Under a bag gripper's main plate run two rails, and each hangs from the plate by a spacer. Design the spacer; we need two per gripper, 600 a year.

From its middle, the plate has two 9 mm holes at ±30 mm for M8 × 25 screws, which hold the spacer from above through 12 mm of plate. The gripper's sides can be set to four widths. For that, M10 screws pass from the plate through spacer and rail at ±45, ±65, ±85 or ±105 mm. The rail is 30 mm wide. Further out it carries M10 cap screws with heads 10 mm high, partly under the plate, and a short key must fit over them. About 125 kg hangs below both spacers. Dusty air.

Key room sets the height: 45 mm between plate and rail leaves 35 mm over the screw heads.

The rest follows from the row of holes. A length of 240 mm puts 15 mm beyond the outermost centre. The 11 mm holes at 20 mm pitch keep 9 mm of metal between them, and a width of 30 matches the rail and leaves 9.5 mm beside each. The two M8 threads are 18 mm deep, more than the 13 mm that the screws reach.

Strength hardly matters: 125 kg is about 300 N on each of the four M10 screws in use, and the block is mainly squeezed between plate and rail.

So it is a length of extruded 6061-T6 bar, sawn, drilled in a jig, tumbled and anodised. The jig matters, as the holes must line up through three parts at every width.

The model, in OpenSCAD:

```openscad
// Cross member.

$fn = 96;

eps = 0.01;

PITCH = 1.25;  // M8
CLEAR = 11;  // M10

MEMBER = [30, 240, 45];
TIE_Y = 85;
WIDTH_STEPS = [-40, -20, 0, 20];  // each side's jaw, board and presser move as one along rows of holes, for sacks from 350 to 500 wide
INNER_ROW = [for (s = [-1, 1], step = WIDTH_STEPS) s * (TIE_Y + step)];

TAP_Y = 30;
TAP_D = 8;
TAP_DEPTH = 18;
PILOT_D = 6.8;  // the drill that goes before a tap
PILOT_DEPTH = TAP_DEPTH + 2 * PITCH;

// Both start at the origin and go down.
module clearance(d, depth) {
    translate([0, 0, -depth - eps])
        cylinder(d = d, h = depth + 2 * eps);
}

module tapped(d, depth, core, core_depth) {
    translate([0, 0, -depth])
        cylinder(d = d, h = depth + eps);
    translate([0, 0, -core_depth])
        cylinder(d = core, h = core_depth);
}

difference() {
    translate([-MEMBER[0] / 2, -MEMBER[1] / 2, 0])
        cube(MEMBER);

    for (y = INNER_ROW)
        translate([0, y, MEMBER[2]])
            clearance(CLEAR, MEMBER[2]);

    for (y = [-TAP_Y, TAP_Y])
        translate([0, y, MEMBER[2]])
            tapped(TAP_D, TAP_DEPTH, PILOT_D, PILOT_DEPTH);
}
```
